An end plate 15 mm thick must be drawn against a beam with about 4,900 N, at a place where a housing covers the plate's outer face and no screw can be reached. The pin lies in a 10 mm hole through plate and beam, 44 mm deep from the beam's end, with a recess 13.5 mm across and 5 mm deep in the plate's outer face; 28 mm inside the beam it crosses a barrel with a 10 mm hole, which may sit 0.5 mm out of line until the pin enters. An M10 set screw with a 90° cone and a 2.5 mm flat tip comes through the barrel at right angles, its tip ending 3.6 mm from the pin's axis. It is drawn to 12 N m. We need 800 a year.

The screw can only push sideways, so the pin turns that push into a pull. A neck 5.5 mm in diameter has 45° flanks to match the cone. It is set so that the cone meets only the deeper flank, which starts 28.4 mm from the beam's end, and drives the pin inward. The screw's tip stays 0.85 mm off the neck, and that is the travel left for drawing up.

At 4,900 N the neck carries 4,900 / 23.8 = 206 MPa. The push is off centre and adds bending, hence 42CrMo4. Even so, the neck does not bear the usual torque of an M10, so the screw must not be drawn beyond its 12 N m.

The head, 13 x 4.5 mm, sits 0.5 mm below the plate's face, so the housing lies flat. The shank is 9.9 mm, and its nose has a 1.5 mm chamfer, enough to catch a barrel 0.5 mm out of line. It is turned from bar, nose and neck first, while the thick rest still supports them, then zinc plated.

The part in build123d (millimetres):

```python
"""Anchor pin. Its axis is z, with z = 0 on the beam's end."""

from build123d import *

BARREL_X = 28  # from the beam's end
ANCHOR_D = 9.9
ANCHOR_L, ANCHOR_NOSE = 40, 1.5  # length inside the beam
ANCHOR_HEAD_D, ANCHOR_HEAD_H = 13, 4.5
ANCHOR_SINK = 5
NECK_D, NECK_W = 5.5, 3.5  # the cone screw can draw the pin 0.85 further before its tip meets the neck
CONE_TIP = 2.5
CONE_OFF = 3.6
NECK_X = BARREL_X + CONE_TIP / 2 - (CONE_OFF - NECK_D / 2)  # where the flank that the cone bears on begins
PLATE_T = 15

r, neck, flank, seat = ANCHOR_D / 2, NECK_D / 2, (ANCHOR_D - NECK_D) / 2, ANCHOR_SINK - PLATE_T
with BuildPart() as pin:
    with BuildSketch(Plane.XZ):
        Polygon((0, seat - ANCHOR_HEAD_H), (ANCHOR_HEAD_D / 2, seat - ANCHOR_HEAD_H), (ANCHOR_HEAD_D / 2, seat), (r, seat),
                (r, NECK_X - NECK_W - flank), (neck, NECK_X - NECK_W), (neck, NECK_X), (r, NECK_X + flank),
                (r, ANCHOR_L - ANCHOR_NOSE), (r - ANCHOR_NOSE, ANCHOR_L), (0, ANCHOR_L), align=None)
    revolve(axis=Axis.Z)

result = pin.part
```
